The elbow housing of a camera robot joins the elbow drive to the forearm's roll drive; 40 are built a year, and it swings with the arm, so mass counts. From the elbow axis, with x toward the wrist, y across and z up, it takes a reducer at y −62 (108 mm pilot, sixteen M6 on 121 mm) and its motor at y 58 (95 mm pilot, four M8 on 130 mm), joined by a gear shaft in oil; the roll reducer sits on an x-axis at z 20 (98 mm pilot, flange at x 340, eight M4 on 89 mm) with a 79 mm motor can and its 5 mm flange behind it. Two cable conduits, M20 and M25, enter from −y at x 168 and 198, plugs inside must be reachable, a 140 × 104 mm electrical box hangs below, and the peaks are 500 N m at the elbow and 264 N m of bending at the roll reducer. The housing also carries the elbow's end stop, a sleeve on an M10 screw at y −75, 94.5 mm from the axis and 13° above x, which two buffers on the upper arm meet; two M16 glands on the +y side for the elbow motor's leads; and a 6 mm pin hole and a 6 mm key slot for the gauges that set the joints' zeros.

Two drives at right angles, an oil room and a cable room in one stiff, light piece call for a hollow casting. From solid it would start as a 31 kg billet. At 40 a year a sand pattern is the cheaper tool, and A356 fills thin walls and machines well.

A hub of 160 mm carries the elbow drive. From it a shell runs to the nose at x 357, with an even 8 mm wall as far as x 308. There a collar, about 17 mm thick as cast, takes the roll drive's threads; ahead of its bolted face at x 335, boring the pilot leaves a 5 mm rim. The collar, the hub's rim, up to 36 mm thick, and the solid metal between the oil room and the cable room, 53 mm thick, freeze after the shell, so the foundry must feed or chill all three. Behind the collar, taken as a tube of 110 mm outside and 94 inside, 264 N m gives about 4 MPa; the 5 mm rim, 108 mm outside and 98 inside, would see 7 MPa even if it carried all of it.

A web across the hub has a 44 mm hole for the gear shaft. A hatch on top opens the cable room. The conduits get a thick pad, and the box a seat tilted 18° to follow the belly.

All pilots are bored after casting. Fill and drain threads lie above and below the elbow's oil room. Both open on the motor's side of the web, which dams the oil on the reducer's side: as drawn, what lies there below the 44 mm hole, nearly 60 ml besides the oil in the reducer itself, can't run out. Before the part is made, the web needs an 8 mm hole through it at x 0, z −35, which leaves about 15 ml.

The part in build123d (millimetres):

```python
"""Elbow housing."""

import math
from bisect import bisect
from collections import namedtuple
from functools import cache
from itertools import accumulate
from build123d import *

PITCH = {2.5: 0.45, 3: 0.5, 4: 0.7, 5: 0.8, 6: 1, 6.35: 1.27, 8: 1.25, 10: 1.5, 12: 1.75, 16: 2}
GLAND_PITCH = 1.5
DRILL_POINT, REAM_STOCK, BLIND = 140, 0.25, ("tap", "blind", "ream blind")
LEAD_IN = 0.5
DRAFT = 1
Holes = namedtuple("Holes", "mouths out d depth kind head pitch")
Seat = namedtuple("Seat", "plane size depth void fit lead")


def on_x(x, way=1, y=0, z=0):
    return Plane((x, y, z), (0, 1, 0), (way, 0, 0))


def on_y(y, way=1, x=0, z=0):
    return Plane((x, y, z), (1, 0, 0), (0, way, 0))


def on_z(z, way=1, x=0, y=0):
    return Plane((x, y, z), (1, 0, 0), (0, 0, way))


def polar(r, angle):
    return r * math.cos(math.radians(angle)), r * math.sin(math.radians(angle))


def ring(count, d, start=0.5):
    """Places on a bolt circle; start is in pitches."""
    return [polar(d / 2, (k + start) * 360 / count) for k in range(count)]


def four(x, y, about=(0, 0)):
    return [(about[0] + i * x, about[1] + j * y) for i in (-1, 1) for j in (-1, 1)]


def holes(plane, points, d, mouth, end, kind="through", head=None, pitch=None):
    """Holes square to the plane, from the level mouth to the level end. kind: through, blind, ream, ream blind, tap or tap through. head: a counterbore (d, depth) or a countersink (d, 0)."""
    return Holes([plane.from_local_coords((x, y, mouth)) for x, y in points], plane.z_dir * math.copysign(1, mouth - end), d, abs(mouth - end), kind, head, (pitch or PITCH[d]) if "tap" in kind else 0)


def seat(plane, size, floor, top, at=(0, 0), void=0, fit=0, lead=LEAD_IN):
    """A milled face, pocket or bore between two levels of the plane. size: a diameter, or (length, width, corner). void: the diameter that is open already. fit: an H7 bore of this length, with a lead-in."""
    return Seat(Plane(plane.from_local_coords((*at, floor)), plane.x_dir, plane.z_dir * math.copysign(1, top - floor)), size, abs(top - floor), void, fit, lead)


FLAT = Plane.XY
SIDE = on_y(0, -1)
FOREARM_RISE = 20
Cycloid = namedtuple("Cycloid", "flange thick pcd count screw pilot pilot_l nose out out_z out_pcd out_count out_screw bore face_seal")
ELBOW_GEAR = Cycloid(133, 16, 121, 16, 6, 108, 22, 30, 92, 34, 68, 8, 8, 21, 46)
Motor = namedtuple("Motor", "frame corner flange length cap cap_l pilot pcd screw shaft shaft_l end_screw")
ELBOW_MOTOR = Motor(110, 148, 12, 138, 104, 38, 95, 130, 8, 19, 40, 6)
ROLL_D = 98
ROLL_SCREWS = ring(8, 89)
GAUGE_PIN, GAUGE_KEY = 6, (24, 6, 2.9)
Conduit = namedtuple("Conduit", "d bore thread af side")
CONDUITS = SIGNAL_CONDUIT, POWER_CONDUIT = Conduit(21, 15.6, 20, 28, -1), Conduit(25, 19.8, 25, 30, 1)  # their leads fill 45% and 38%
ELBOW_GAUGE_R = 90
ELBOW_R, NOSE_X, ROLL_X = 80, 357, 340
ELBOW_ROWS = [(-5, -74, 72, -50, 50, 3.5, 0), (70, -84, 75, -58, 58, 3.5, 0), (135, -84, 77, -62, 62, 3.2, 0), (200, -66, 76, -61, 61, 2.8, 0),
              (270, -45, 75, -57, 57, 2.3, 0), (320, -36, 74, -55, 55, 2.05, 0), (360, -34, 74, -54, 54, 2, 0)]
ELBOW_ROOM = [(96, -76, 68, -52, 52, 3.3, 0), (135, -76, 69, -54, 54, 3.2, 0), (200, -58, 68, -53, 53, 2.8, 0), (270, -37, 67, -49, 49, 2.3, 0), (308, -29, 66, -47, 47, 2.1, 0)]
ELBOW = on_y(-62, -1)
ELBOW_MOTOR_AT = on_y(58, -1)
ROLL = on_x(ROLL_X, 1, 0, FOREARM_RISE)
CAN_FLANGE = 5
BELLY_TILT = 18
BELLY = Plane((281, 0, -51), (math.cos(math.radians(BELLY_TILT)), 0, math.sin(math.radians(BELLY_TILT))), (math.sin(math.radians(BELLY_TILT)), 0, -math.cos(math.radians(BELLY_TILT))))
BELLY_SCREWS, BELLY_LEAD = four(50, 20, (-78, 0)), (-100, 0)
HATCH_X, HATCH_Z, HATCH, HATCH_SCREWS = 147, 85, (70, 80, 3), four(28, 33)
ELBOW_STOP_AT, ELBOW_STOP_Y = polar(94.5, 13), 75  # the buffers meet it just past both ends of the range
OUTLETS = [(168, 32), (198, 48)]  # the signal and the power conduit; both lie outside the sector that the upper arm sweeps
RIB_SCREWS, FLANK_SCREW_AT = [(122, 9), (171, 9)], (140, -53)
OIL_AT, FILL_Z, DRAIN_Z, ELBOW_EARTH_AT, ELBOW_EARTH_Z = (0, 22), 75, -100, (171.5, 0), 77
ELBOW_NEAR = [seat(ELBOW, 146, 0, 4, void=96), seat(ELBOW, ELBOW_GEAR.pilot, -23, 0, void=96, fit=23), seat(SIDE, (76, 58, 8), 67, 75, at=(183, 44.5)), seat(SIDE, 29, ELBOW_STOP_Y, 79, at=ELBOW_STOP_AT)]
ELBOW_FAR = [seat(ELBOW_MOTOR_AT, 164, 0, -4, void=84), seat(ELBOW_MOTOR_AT, ELBOW_MOTOR.pilot, 4.5, 0, void=84, fit=4.5), seat(SIDE, (60, 34, 8), -65, -69, at=(132, -25)), seat(SIDE, GAUGE_KEY, -52, -56, at=(NOSE_X, FOREARM_RISE)),
             seat(SIDE, 44, 10, -10)]
ELBOW_NOSE = [seat(ROLL, 116, NOSE_X - ROLL_X, 21, void=88), seat(ROLL, ROLL_D, -CAN_FLANGE, NOSE_X - ROLL_X, void=70, fit=22), seat(ROLL, 80, -36, -CAN_FLANGE, void=70)]
ELBOW_TOP = [seat(FLAT, (86, 96, 8), HATCH_Z, 90, at=(HATCH_X, 0)), seat(FLAT, 30, 86, 91, at=(208, 0)), seat(FLAT, 17, FILL_Z, 82, at=OIL_AT), seat(FLAT, (18, 16, 5), ELBOW_EARTH_Z, HATCH_Z, at=(169, 0))]
ELBOW_BOTTOM = [seat(FLAT, (34, 110, 6), DRAIN_Z, DRAIN_Z - 4, at=(0, -13))]
ELBOW_BELLY = [seat(BELLY, (146, 80, 8), 0, 4, at=(-78, 0))]
ELBOW_CASE_THREADS = holes(ELBOW, ring(ELBOW_GEAR.count, ELBOW_GEAR.pcd), 6, 0, -17, "tap")
ELBOW_MOTOR_THREADS = holes(ELBOW_MOTOR_AT, ring(4, ELBOW_MOTOR.pcd), 8, 0, 21, "tap")
ELBOW_ROLL_THREADS = holes(ROLL, ROLL_SCREWS, 4, -CAN_FLANGE, -CAN_FLANGE - 14, "tap")
ELBOW_HATCH_THREADS = holes(on_z(HATCH_Z, 1, HATCH_X), HATCH_SCREWS, 4, 0, -9, "tap")
ELBOW_BELLY_THREADS = holes(BELLY, BELLY_SCREWS, 5, 0, -10, "tap")
ELBOW_BELLY_HOLE = holes(BELLY, [BELLY_LEAD], 14, 0, -22, head=(20, 2.5))
ELBOW_CONDUITS = [holes(SIDE, [p], c.thread, 67, end, "tap through", pitch=GLAND_PITCH) for p, c, end in zip(OUTLETS, CONDUITS, (36, 30))]
ELBOW_POINT_THREADS = [holes(SIDE, RIB_SCREWS, 5, 74, 64, "tap"), holes(SIDE, [FLANK_SCREW_AT], 6, 68, 58, "tap")]  # for accessories, shut by screws
ELBOW_GAUGE_HOLE = holes(SIDE, [(0, -ELBOW_GAUGE_R)], GAUGE_PIN, 60, 48, "blind")
ELBOW_LEADS = holes(SIDE, [(119, -25), (145, -25)], 16, -65, -46, "tap through", pitch=GLAND_PITCH)
ELBOW_STOP_THREAD = holes(SIDE, [ELBOW_STOP_AT], 10, ELBOW_STOP_Y, ELBOW_STOP_Y - 23, "tap")
ELBOW_PLUG = holes(FLAT, [(208, 0)], 10, 86, 64, "tap through")  # for the leak test
ELBOW_OIL_THREADS = [holes(FLAT, [OIL_AT], 10, z, z - math.copysign(11, z), "tap") for z in (FILL_Z, DRAIN_Z)]
ELBOW_OIL_WAYS = [holes(FLAT, [OIL_AT], 8, z, math.copysign(41, z)) for z in (FILL_Z, DRAIN_Z)]
ELBOW_EARTH_THREAD = holes(FLAT, [ELBOW_EARTH_AT], 4, ELBOW_EARTH_Z, 66, "tap through")
ELBOW_LEAD_WAY = holes(ROLL, [(0, -42.5)], 8, 20, -42)  # the roll motor's lead slides in along it


def outline(points):
    """A face through the corners (x, y), or (x, y, radius) where one is rounded."""
    edges, spots = [], []
    for before, (x, y, *r), after in zip([points[-1], *points], points, [*points[1:], points[0]]):
        here = Vector(x, y)
        a, b = (Vector(*before[:2]) - here).normalized(), (Vector(*after[:2]) - here).normalized()
        half = math.radians(a.get_angle(b)) / 2
        back = r[0] / math.tan(half) if r else 0
        spots.append((here + a * back, here + (a + b).normalized() * (r[0] / math.sin(half) - r[0]) if r else None, here + b * back))
    for (start, middle, end), following in zip(spots, [*spots[1:], spots[0]]):
        if middle is not None:
            edges.append(Edge.make_three_point_arc(start, middle, end))
        if (following[0] - end).length > 1e-6:
            edges.append(Edge.make_line(end, following[0]))
    face = Face(Wire(edges))
    return face if face.normal_at().Z > 0 else -face


def oblong(w, h, r=0, at=(0, 0)):
    return outline([(at[0] + i * w / 2, at[1] + j * h / 2, *[r] * bool(r)) for i, j in ((-1, -1), (1, -1), (1, 1), (-1, 1))])


def chamfered(profile):
    """The corners of a turned profile; (r, z, c) is cut back by c."""
    points = []
    for before, (r, z, *c), after in zip([profile[-1], *profile], profile, [*profile[1:], profile[0]]):
        for other in (before, after) if c else ((r + 1, z),):
            part = sum(c) / math.dist(other[:2], (r, z))
            points.append((r + (other[0] - r) * part, z + (other[1] - z) * part))
    return points


def lathe(profile, plane=FLAT):
    """A solid of revolution about the plane's z."""
    return plane * Solid.revolve(Face(Wire.make_polygon([(r, 0, z) for r, z in chamfered(profile)])), 360, Axis.Z)


def prism(face, z0, z1, plane=FLAT):
    return plane.offset(z0) * Solid.extrude(face, (0, 0, z1 - z0))


def drafted(face, z0, z1, plane=FLAT):
    """A prism that narrows both ways from the parting, which is the plane."""
    halves = [Solid.make_loft([face.outer_wire(), Pos(0, 0, z) * face.outer_wire().offset_2d(-abs(z) * math.tan(math.radians(DRAFT)), Kind.INTERSECTION)], ruled=True) for z in (z0, z1) if z]
    return plane * (halves[0].fuse(*halves[1:]) if halves[1:] else halves[0])


def drilled_depth(h):
    return h.depth + {"tap": 2 * h.pitch, "ream blind": 1}.get(h.kind, 0)


def cutters(feature):
    if isinstance(feature, Seat):
        plane, size, depth, _, fit, lead = feature
        if isinstance(size, tuple):
            return [prism(oblong(*size), 0, depth, plane)]
        r = size / 2
        wall = [(r, fit - lead), (r + lead, fit), *[(r + lead, depth)] * (depth > fit)] if fit else [(r, depth)]
        return [lathe([(0, 0), (r, 0), *wall, (0, depth)], plane)]
    h = feature
    r, deep = h.d / 2, drilled_depth(h)
    core = r - {"tap": h.pitch, "ream blind": REAM_STOCK}.get(h.kind, 0) / 2
    point = core / math.tan(math.radians(DRILL_POINT / 2)) * (h.kind in BLIND)
    top = [(r, 0)] if not h.head else [(h.head[0] / 2, 0), (h.head[0] / 2, -h.head[1]), (r, -h.head[1])] if h.head[1] else [(h.head[0] / 2, 0), (r, r - h.head[0] / 2)]
    tool = lathe([(0, 0), *top, (r, -h.depth), *[(core, -h.depth), (core, -deep)] * (core < r), (0, -deep - point)])
    return [Plane(p, z_dir=h.out) * tool for p in h.mouths]


def machine(*features):
    """Cuts seats and holes, or lists of them, out of the part that is being built."""
    for group in features:
        for feature in group if isinstance(group, list) else [group]:
            add(cutters(feature), mode=Mode.SUBTRACT)


def section(x, y0, y1, z0, z1, n, mid, slope, side):
    """The outline across X at x: y0 to y1 wide at height mid, z0 to z1 high. n: 2 an ellipse, 3 full, 6 nearly square; (above, below) if they differ. Both halves lean in from mid by slope, the draft."""
    y, half, edges = (y0 + y1) / 2, (y1 - y0) / 2, []
    for high, power in zip((z1 - mid, z0 - mid), n if isinstance(n, tuple) else (n, n)):
        if abs(high) < 1e-6:
            edges.append(Edge.make_line((x, y1, mid), (x, y0, mid)))
            continue
        lean = min(slope * abs(high), 0.6 * half)
        turns = [k * math.pi / 400 for k in range(401)]
        rise = [abs(math.sin(t)) ** (2 / power) if 0 < k < 400 else 0 for k, t in enumerate(turns)]
        fine = [Vector(x, y + (half - lean * r) * math.copysign(abs(math.cos(t)) ** (2 / power), math.cos(t)), mid + high * r) for t, r in zip(turns, rise)]
        run = [0, *accumulate((b - a).length for a, b in zip(fine, fine[1:]))]
        spots = [(bisect(run, s := run[-1] * k / 12) - 1, s) for k in range(1, 12)]
        points = [fine[0], *(fine[i] + (fine[i + 1] - fine[i]) * ((s - run[i]) / (run[i + 1] - run[i])) for i, s in spots), fine[-1]]
        ways = [Vector(0, -lean, way * high).normalized() * (run[-1] / 12) for way in (1, -1)]
        edges.append(Edge.make_spline(points, ways, parameters=list(range(13)), scale=False))
    return Wire([edges[side < 0], Edge.make_line((x, y0, mid), (x, y1, mid))] if side else edges)


def rounded(s, depth, how):
    """Rows that close the end s over depth: a "dome", a barrel about "y" or "z" (which narrows at its tip, for draft), or "flat" with an edge of that radius."""
    x, y0, y1, z0, z1, n, mid = s
    y, out = (y0 + y1) / 2, []
    for f in (0.12, 0.2, 0.3, 0.4, 0.5, 0.6, 0.7, 0.8, 0.87, 0.93, 0.97, 0.99, 1):
        fy, fz = {"dome": (f, f), "y": (1, f), "z": (f, 1 - (1 - f) ** 4 * 1.3), "flat": (1, 1)}[how]
        edge = abs(depth) * (1 - f) * (how == "flat")
        out.append((x + depth * (1 - math.sqrt(1 - f * f)), y + (y0 - y) * fy + edge, y + (y1 - y) * fy - edge, mid + (z0 - mid) * fz + edge, mid + (z1 - mid) * fz - edge, n, mid))
    return out


def even(rows):
    """Rows at even steps, on curves that pass through the given ones and never overshoot them: a loft through uneven sections bulges."""
    flat = [(*r[:5], *(r[5] if isinstance(r[5], tuple) else (r[5], r[5])), r[6]) for r in rows]
    steps = [math.hypot(b[0] - a[0], max(abs(v - u) for u, v in zip(a[1:5], b[1:5]))) for a, b in zip(flat, flat[1:])]
    rates = [[(v - u) / h for u, v in zip(a, b)] for a, b, h in zip(flat, flat[1:], steps)]
    slopes = [rates[0], *([2 * p * q / (p + q) if p * q > 0 else 0 for p, q in zip(a, b)] for a, b in zip(rates, rates[1:])), rates[-1]]
    out, count = [], min(max(round(sum(steps) / 15), 20), 40)
    for i in range(count):
        s, k = i * sum(steps) / (count - 1), 0
        while k < len(steps) - 1 and s > steps[k]:
            s, k = s - steps[k], k + 1
        t, h = s / steps[k], steps[k]
        r = [(1 + 2 * t) * (1 - t) ** 2 * a + t * (1 - t) ** 2 * h * p + t * t * (3 - 2 * t) * b + t * t * (t - 1) * h * q for a, b, p, q in zip(flat[k], flat[k + 1], slopes[k], slopes[k + 1])]
        out.append((*r[:5], (r[5], r[6]), r[7]))
    return out


def laid(rows, wall, start, end, past):
    rows = [(*r[:5], r[5] if len(r) > 5 else 2.5, r[6] if len(r) > 6 else (r[3] + r[4]) / 2) for r in rows]
    if wall:
        slope = lambda k, i: (rows[min(k + 1, len(rows) - 1)][i] - rows[max(k - 1, 0)][i]) / (rows[min(k + 1, len(rows) - 1)][0] - rows[max(k - 1, 0)][0])
        rows = [(r[0], *(r[i] + wall * math.hypot(1, slope(k, i)) * (1 if i % 2 else -1) for i in range(1, 5)), *r[5:]) for k, r in enumerate(rows)]
    for way, how in ((1, start), (-1, end)):
        first, rest = (rows[0], rows[1:]) if way > 0 else (rows[-1], rows[-2::-1])
        first = (first[0] + way * (wall if how else -past * bool(wall)), *first[1:])
        rows = ((rounded(first, way * max(how[0] - wall, 1), how[1]) if how else [first]) + rest)[::way]
    return even(rows)


def body(rows, wall=0.0, start=None, end=None, side=0, past=1.0, draft=1.5, at=Plane.XY):
    """A smooth solid along X through rows (x, y0, y1, z0, z1, n, mid); n and mid may be left off; mid = z0 (a flat bottom) is for solid bodies with square or dome ends only.
    start, end: (depth, "dome", "y", "z" or "flat") closes that end inside the first or last x, round or with an edge radius, and the next row lies further in than depth; None cuts it square and leaves it open.
    With wall: the room inside, which runs past an open end. side: 1 or -1 gives only what lies above or below mid; a room then reaches 1 past it, so that a half shell is the one less the other. at: where X, Y and Z lie."""
    rows = [(*r[:6], r[6] - side * bool(wall)) for r in laid(rows, wall, start, end, past)]
    near = [(rows[max(k - 1, 0)], rows[min(k + 1, len(rows) - 1)]) for k in range(len(rows))]
    steep = [min(math.hypot(1, max(abs(b[1] - a[1]), abs(b[2] - a[2])) / (b[0] - a[0])), 4) for a, b in near]
    return Solid.make_loft([at * section(*r, math.tan(math.radians(draft)) * s, side) for r, s in zip(rows, steep)])


@cache
def elbow_shape():
    with BuildPart() as housing:
        add(body(ELBOW_ROWS, at=SIDE))
        add(lathe([(0, -61), (ELBOW_R - 1, -61, 4), (ELBOW_R, 0), (ELBOW_R - 1, 42), (70, 54), (69, 65), (0, 65)], SIDE))
        fillet(housing.edges(Select.NEW), 6)
        add(drafted(oblong(HATCH[0] + 2, 30, 3, (HATCH_X, 74)), -41, 41, SIDE))
        fillet(housing.edges(Select.NEW), 6)
        add(lathe([(0, 66), (12.5, 66), (11, 89), (0, 89.5)], on_z(0, 1, 208)))
        add(drafted(oblong(112, 16, 7, (140, 9)), 0, 74, SIDE))  # rib
        fillet(housing.edges(Select.NEW), 4)
        add(drafted(outline([(151, 10, 8), (190, 10, 8), (217, 32, 14), (217, 64, 14), (180, 64, 20), (151, 48, 14)]), 0, 70, SIDE))  # the conduits' pad
        fillet(housing.edges(Select.NEW), 4)
        add(drafted(oblong(54, 28, 12, (132, -25)), -68, 0, SIDE))  # the elbow motor's leads
        fillet(housing.edges(Select.NEW), 4)
        add(drafted(outline([(108, 4), (150, 4), (122, -58, 6), (108, -58, 6)]), 0, 68, SIDE))  # rib
        add(lathe([(0, 0), (14.5, 0), (13, ELBOW_STOP_Y + 3), (0, ELBOW_STOP_Y + 3)], on_y(0, -1, *ELBOW_STOP_AT)))
        add(lathe([(0, 0), (9.5, 0), (8, 68), (0, 68)], on_y(0, -1, *FLANK_SCREW_AT)) & prism(oblong(400, 400), 48, 70, SIDE))
        add(drafted(oblong(24, 38, 4, (0, DRAIN_Z + 16)), -35, 60, SIDE))  # for the drain and the gauge pin
        add(drafted(oblong(130, 26, 4, (-78, 10)), -33, 33, Plane(BELLY.origin, BELLY.x_dir, SIDE.z_dir)))
        fillet(housing.edges(Select.NEW), 4)
        add(lathe([(0, 8), (50, 8, 4), (51.5, 70), (0, 70)], SIDE), mode=Mode.SUBTRACT)  # the elbow reducer's oil room
        add(lathe([(0, -8), (43, -8, 4), (44.5, -70), (0, -70)], SIDE), mode=Mode.SUBTRACT)
    return housing.part


@cache
def elbow_core():
    with BuildPart() as core:
        add(body(ELBOW_ROOM, start=(8, "flat"), end=(8, "flat"), at=SIDE))
        add(lathe([(0, -50), (37.5, -50), (37.5, -2), (46.5, -2), (46.5, 60), (0, 61)], ROLL))
        add(drafted(oblong(40, 70, 6, (HATCH_X, 85)), -24, 24, SIDE))
        add(drafted(oblong(50, 50, 12, (101, -37)), -34, 34, SIDE))  # lightens the hub
    return core.part


with BuildPart() as housing:
    add(elbow_shape())
    add(elbow_core(), mode=Mode.SUBTRACT)
    machine(ELBOW_NEAR, ELBOW_FAR, ELBOW_NOSE, ELBOW_TOP, ELBOW_BOTTOM, ELBOW_BELLY)
    machine(ELBOW_CASE_THREADS, ELBOW_MOTOR_THREADS, ELBOW_ROLL_THREADS, ELBOW_HATCH_THREADS, ELBOW_BELLY_THREADS, ELBOW_BELLY_HOLE, ELBOW_CONDUITS, ELBOW_LEADS, ELBOW_STOP_THREAD, ELBOW_PLUG)
    machine(ELBOW_OIL_THREADS, ELBOW_OIL_WAYS, ELBOW_EARTH_THREAD, ELBOW_LEAD_WAY, ELBOW_POINT_THREADS, ELBOW_GAUGE_HOLE)

result = housing.part
```
